This arm joins a hobby servo to two sausages that act as a robot's forearm. Nine a year.

From the shoulder axis, with y = 0 midway between the sausages (mm):
- The servo is at +y. Its horn has a 10 hub, a 6 tip at 17 and is 3 thick; its outer face is at y = 2.5. A 2.6 x 12 tapping screw on a 6 mm washer, 0.5 thick, goes into the shaft, whose end is at y = 4.1; it should enter 6 to 7. A 2.2 x 9.5 screw holds the tip.
- The sausages, 14 thick and 27 apart between centres, share a 2 mm cross pin 85 from the axis. They end 7.5 beyond it and swing 20 degrees sideways.
- The line from axis to pin moves from -10 to +70 degrees. The axis is 10 above a deck, slotted 20 wide from 14 inboard; the deck ends 41 outboard.
- Loads: 0.54 N m from the servo; a 50 N pinch across the pin's ends.

The servo's torque hardly troubles a printed beam; the pinch sets the sections. I print the arm in PLA with the beam lying along the layers and the prongs upright, on supports.

The end is a three-pronged fork with gaps of 19.5 mm, 2.75 mm clear on each side of a straight sausage. The pin sits 82 mm out and 22 mm up, 14 mm above the floor of the gap, so the sausage's end turns freely.

The pinch has a 17.5 mm lever to the section under the gap: 875 N mm. There the fork is 6.5 mm deep, against 5 mm in the prongs, and sees about 27 MPa, half of PLA's strength.

An 8 mm beam passes the deck's slot. The horn lies in a pocket 1.5 mm deep, which takes the torque with the tip screw. Sinking the centre screw 3 mm brings it 6.4 mm into the shaft. The pin's holes are drilled to 2.4 mm after printing.

The model, in CadQuery:

```python
"""Upper arm. The shoulder's axis is y, the servo at +y; the beam runs along +x and the fork points up."""

import math
import cadquery as cq

TAPPING_HEAD_D = 4.2
TAPPING_HEAD_H = 1.8
HORN_WASHER_D = 6
SERVO_UP = 10
COLLAR_H = 1.6
SPLINE_H = 3.8
SPLINE_TOP = SERVO_UP + COLLAR_H + SPLINE_H
HORN_HUB_D = 10
HORN_TIP_D = 6
HORN_REACH = 17
HORN_WEB = 1.6
EAR_Y = 19.5                          # the ears' underside from the arm's plane
HORN_Y = EAR_Y - SPLINE_TOP - HORN_WEB
ELBOW_X, ELBOW_Z = 82, 22             # elbow pin in the arm: 85 from the shoulder
PAIR = 27                             # between the two links of a parallelogram
FORK_T, GAP_W, PRONG_W = 6.5, 19.5, 5    # the gap and the rounded prongs clear a stick at its full swing
PRONG_R = 1.5
MID_PRONG_W = PAIR - GAP_W
FORK_W = PAIR + GAP_W + 2 * PRONG_W
PIN_HOLE = 2.4
LEAD_IN = 0.4
ARM_T, HUB_R, BEAM_EDGE_R = 8, 13, 1.5
ARM_WAIST, ARM_NECK, ARM_GUSSET_Z = (45, 5.3), (70, 7.5), 14
ARM_GAP_Z, ARM_TIP_Z = 17.5, 25.5     # centre of the fork's round gaps; its prongs' tips
ARM_BELLY = 1.5                       # the fork is so much thicker under its gaps than in its prongs, to bear a hand's pinch
ARM_FLARE = 5
POCKET_PLAY, TAPPING_HOLE, TAPPING_SUNK = 0.25, 2.4, TAPPING_HEAD_H
HORN_SCREW_HOLE, HORN_SCREW_SUNK = 3, 3    # sunk so far, the horn screw goes 6.4 into the output
SIDES = (-1, 1)


def polar(r, angle):
    return r * math.cos(math.radians(angle)), r * math.sin(math.radians(angle))


def horn_outline(workplane, play=0):
    """The horn's one arm, along +x."""
    hub, tip = HORN_HUB_D / 2 + play, HORN_TIP_D / 2 + play
    lean = math.degrees(math.acos((hub - tip) / HORN_REACH))
    (x0, y0), (x1, y1) = polar(hub, lean), polar(tip, lean)
    return (
        workplane.moveTo(x0, y0)
        .threePointArc((-hub, 0), (x0, -y0))
        .lineTo(HORN_REACH + x1, -y1)
        .threePointArc((HORN_REACH + tip, 0), (HORN_REACH + x1, y1))
        .close()
    )


def fork(workplane, root, gap_x, prong_x, belly=0):
    """Three prongs along +x round two gaps, whose round ends have their centres at gap_x."""
    back_x = gap_x - belly
    bend_x, bend_y = polar(GAP_W / 2 + PRONG_W, 45)
    outer, inner = (PAIR + GAP_W) / 2, MID_PRONG_W / 2
    return (
        workplane.moveTo(root, PAIR / 2)
        .threePointArc((back_x - bend_x, PAIR / 2 + bend_y), (back_x, FORK_W / 2))
        .lineTo(prong_x, FORK_W / 2)
        .lineTo(prong_x, outer)
        .lineTo(gap_x, outer)
        .threePointArc((gap_x - GAP_W / 2, PAIR / 2), (gap_x, inner))
        .lineTo(prong_x, inner)
        .lineTo(prong_x, -inner)
        .lineTo(gap_x, -inner)
        .threePointArc((gap_x - GAP_W / 2, -PAIR / 2), (gap_x, -outer))
        .lineTo(prong_x, -outer)
        .lineTo(prong_x, -FORK_W / 2)
        .lineTo(back_x, -FORK_W / 2)
        .threePointArc((back_x - bend_x, -PAIR / 2 - bend_y), (root, -PAIR / 2))
        .close()
    )


def pin_hole():
    """Along y through the three prongs, with a lead-in on the +y side of each."""
    hole = cq.Workplane("XZ").circle(PIN_HOLE / 2).extrude(FORK_W / 2, both=True)
    for y in (FORK_W / 2, MID_PRONG_W / 2, PRONG_W - FORK_W / 2):
        lead_in = cq.Solid.makeCone(
            PIN_HOLE / 2 + LEAD_IN, PIN_HOLE / 2, LEAD_IN, cq.Vector(0, y, 0), cq.Vector(0, -1, 0)
        )
        hole = hole.union(cq.Workplane(obj=lead_in))
    return hole


FORK_X = ELBOW_X - FORK_T / 2
FORK_ROOT = ARM_GAP_Z - GAP_W / 2 - PRONG_W - ARM_BELLY


def beam_outline():
    """The arm from the side: a round hub that tapers out and sweeps up into the fork's middle prong."""
    top, bottom = polar(HUB_R, 75), polar(HUB_R, -80)
    return (
        cq.Workplane("XZ")
        .moveTo(*top)
        .threePointArc((-HUB_R, 0), bottom)
        .lineTo(FORK_X, FORK_ROOT)
        .lineTo(ELBOW_X, FORK_ROOT)
        .lineTo(ELBOW_X, ARM_GUSSET_Z)
        .lineTo(FORK_X, ARM_GUSSET_Z)
        .lineTo(*ARM_NECK)
        .threePointArc(ARM_WAIST, top)
        .close()
    )


def beam():
    """The beam with its long edges rounded."""
    return (
        beam_outline()
        .extrude(ARM_T / 2, both=True)
        .faces("|Y")
        .edges()
        .filter(lambda e: e.Center().x < FORK_X - 1)
        .fillet(BEAM_EDGE_R)
    )


fork_plane = cq.Plane(origin=(FORK_X + FORK_T, 0, 0), xDir=(0, 0, 1), normal=(-1, 0, 0))
arm = (
    fork(cq.Workplane(fork_plane), FORK_ROOT, ARM_GAP_Z, ARM_TIP_Z, ARM_BELLY)
    .extrude(FORK_T)
    .edges("|X and >Z")
    .filter(lambda e: abs(e.Center().y) < PAIR / 2)
    .fillet(0.45 * MID_PRONG_W)
    .edges("|X and >Z")
    .filter(lambda e: abs(e.Center().y) > PAIR / 2)
    .fillet(0.4 * PRONG_W)
    .faces("|X")
    .edges()
    .fillet(PRONG_R)
)
arm = arm.union(beam())

# the beam flares into the fork
flare_l = ARM_FLARE + FORK_T / 2
flare = (
    cq.Workplane("XY", origin=(0, 0, FORK_ROOT))
    .moveTo(ELBOW_X - flare_l / 2, 0)
    .rect(flare_l, ARM_T + 2 * ARM_FLARE)
    .extrude(PRONG_W)
)
flare_rounds = (
    cq.Workplane("XY", origin=(0, 0, FORK_ROOT))
    .pushPoints([(FORK_X - ARM_FLARE, side * (ARM_T / 2 + ARM_FLARE)) for side in SIDES])
    .circle(ARM_FLARE)
    .extrude(PRONG_W)
)
arm = arm.union(flare.cut(flare_rounds))

# pocket for the horn
pocket = horn_outline(cq.Workplane("XZ", origin=(0, HORN_Y, 0)), POCKET_PLAY).extrude(-ARM_T)
pocket_rim = cq.selectors.BoxSelector(
    (-HUB_R / 2, ARM_T / 2 - 0.1, -HUB_R / 2),
    (HORN_REACH + HUB_R / 2, ARM_T / 2 + 0.1, HUB_R / 2),
    boundingbox=True,
)
arm = arm.cut(pocket).edges(pocket_rim).chamfer(LEAD_IN)

arm = (
    arm.copyWorkplane(cq.Workplane("XZ", origin=(0, -ARM_T / 2, 0)))
    .pushPoints([(0, 0)])
    .cskHole(HORN_WASHER_D + 2 * POCKET_PLAY, HORN_WASHER_D + 2 * (POCKET_PLAY + LEAD_IN), 90, HORN_SCREW_SUNK)
    .pushPoints([(0, 0)])
    .hole(HORN_SCREW_HOLE, ARM_T)
    .pushPoints([(HORN_REACH, 0)])
    .cboreHole(TAPPING_HOLE, TAPPING_HEAD_D + 0.4, TAPPING_SUNK, ARM_T)
)
arm = arm.cut(pin_hole().translate((ELBOW_X, 0, ELBOW_Z)))

result = arm
```
